- Job: in an arm's waist and shoulder joints, pass the blow of a runaway link to one of two rubber-like buffers.
- Datum: joint axis and the flat face of the fixed casting.
- Pocket in that face: radii 71 to 88 mm, 180° long, 28 mm deep.
- A buffer fills 65° at each end, against the outer wall, from the floor to 19 mm above it.
- A steel cover closes the pocket; its underside lies 3.3 mm below the face. Its window spans radii 73.2 to 86.5 mm and 62°.
- The moving link has a cast lug from radius 75.5 mm outward, with straight flanks from 2.6 to 16 mm above the face.
- Above the face, a fixed flange reaches radius 73.5 mm and a turning skirt begins at 87.5 mm.
- Load: 9.4 kN along the arc, either way, in rare overruns.
- Travel: up to 27° each way.
- 600 a year.

The lug passes above the face and the buffers lie below it, so the part is a curved block with a horn that stands up through the window.

The block fills the 50° between the buffers, with 0.3 mm of play to pocket walls and cover. Its length matters: 9.4 kN acting 27 mm above the buffer's middle tips it with about 250 N m, which 69 mm of length turns into some 3.7 kN at its ends. A drop test must show that the cover holds this.

The horn is 8° wide, about 11 mm, and 11.3 mm deep radially. It clears the flange by 0.7 mm and the skirt by 2 mm, and ends 14 mm above the face, where the lug's flank is still straight. The load acts about 12 mm above the block, so bending reaches some 490 MPa. Mild steel would yield; 42CrMo4 at 36 HRC yields at 950 MPa. A 1.5 mm radius eases the root. At the cover's underside, though, it still stands out 0.6 mm from the horn's flanks, so the end of a 62° window would stop the horn at about 26.6°, short of the 27°. The cover's designer is therefore asked to widen the window from 62° to 65°, which leaves 1.3 mm beside the root at full travel. Block and horn are milled from one piece, then hardened and blackened.

The part in CadQuery (millimetres):

```python
"""Stop slide."""

import math
import cadquery as cq


def polar(r, degrees):
    return r * math.cos(math.radians(degrees)), r * math.sin(math.radians(degrees))


def sector(inner, outer, start, end, low, high, r):
    """A part of a ring between two angles; its corners have the radius r."""
    middle = (start + end) / 2
    return (
        cq.Workplane("XY", origin=(0, 0, low))
        .moveTo(*polar(inner, start))
        .lineTo(*polar(outer, start))
        .threePointArc(polar(outer, middle), polar(outer, end))
        .lineTo(*polar(inner, end))
        .threePointArc(polar(inner, middle), polar(inner, start))
        .close()
        .extrude(high - low)
        .edges("|Z")
        .fillet(r)
    )


ROOT_R = 1.5  # at the horn's root; the slide is hardened and tempered to 36 HRC, and yields at 950 MPa
POCKET_R = (71, 88)
POCKET_DEPTH = 28
SLIDE_ANGLE = 50
SLIDE_PLAY = 0.3
STOP_COVER_DEPTH = 3.3
HORN_R = (74.2, 85.5)
HORN_ANGLE = 8
HORN_H = 14


def about(middle, angle):
    return middle - angle / 2, middle + angle / 2


SLIDE_TOP = -STOP_COVER_DEPTH - SLIDE_PLAY

slide = sector(
    POCKET_R[0] + SLIDE_PLAY, POCKET_R[1] - SLIDE_PLAY, *about(0, SLIDE_ANGLE), -POCKET_DEPTH, SLIDE_TOP, 1
)
horn = sector(*HORN_R, *about(0, HORN_ANGLE), SLIDE_TOP - 1, HORN_H, 1)

# the horn's root: the edges on the slide's top that lie near the middle
result = (
    slide.union(horn)
    .edges()
    .filter(lambda e: abs(e.Center().z - SLIDE_TOP) < 0.001 and abs(e.startPoint().y) < 10)
    .fillet(ROOT_R)
)
```
